- Swinging hammers throw wood against this bar, in the hood of a crusher, and break it there.
- Datum: centre of the hood's arch, 18 above the shaft. Bars stand at 40, 65, 90, 115 and 140° round it.
- Each sits against a 10 mm rib, on the side that the wood strikes. The rib has three 9 mm holes at radius 320, 70 apart. The rib's inner edge is at radius 306.
- Hammer tips sweep radius 306 about the shaft. Keep at least 7 from them.
- The hood's skin is at radius 349.
- Wood passes over a length of 195, between the rotor's disc and ring.
- Load: a hammer presses jammed wood on the inner edge with about its own pull, 0.33 kg x 0.25 m x 203² = 3.4 kN.
- Customers change worn bars with hand tools.
- Needed: 1,500 a year.

The inner edge does the work and wears first, so the bar is built to be used twice. It is 200 x 36 x 8 with three M8 screws on the centre line. Turned end for end, it brings a fresh edge inward on the same holes.

Wear plate of 450 HB comes hard from the mill. It is cut by laser, then drilled and countersunk, with no heat treatment after.

The inner edge stands at radius 302. Because the arch's centre is above the shaft, that clears the hammers by about 8 at the outer bars and by 14 at the top. It also puts the edge 4 proud of the rib, so the bar takes the wear. A hammer's 3.4 kN on that overhang makes 13.6 N m. Spread over 16 of length, that is about 80 MPa.

The rib backs the bar against the wood, so the screws mainly hold it in place. Their heads are countersunk 4.5 deep, out of the wood's way. The length of 200 covers the 195 between disc and ring.

CAD program (CadQuery, mm):

```python
"""Breaker bar. It stands on the side of its rib that the wood strikes, and is turned end for end when its inner edge is worn.

The origin is the middle of the face that lies on the rib, at radius 320 from the arch's centre.
x runs along the shaft, y outward from the arch's centre, and z away from the rib.
"""

import cadquery as cq

CLEARANCE = {4: 4.5, 5: 5.5, 6: 6.6, 8: 9, 10: 11, 16: 17.5, 20: 22}  # ISO 273 holes
COUNTERSINK = {8: 18}  # for ISO 10642 heads
BAR_W = 36
BAR_T = 8
BAR_L = 200
BAR_SCREW_D, BAR_SCREWS_Y = 8, (-70, 0, 70)

result = (
    cq.Workplane("XY")
    .box(BAR_L, BAR_W, BAR_T, centered=(True, True, False))
    .faces(">Z")
    .workplane(origin=(0, 0, BAR_T))
    .pushPoints([(y, 0) for y in BAR_SCREWS_Y])
    .cskHole(CLEARANCE[BAR_SCREW_D], COUNTERSINK[BAR_SCREW_D], 90)
)
```
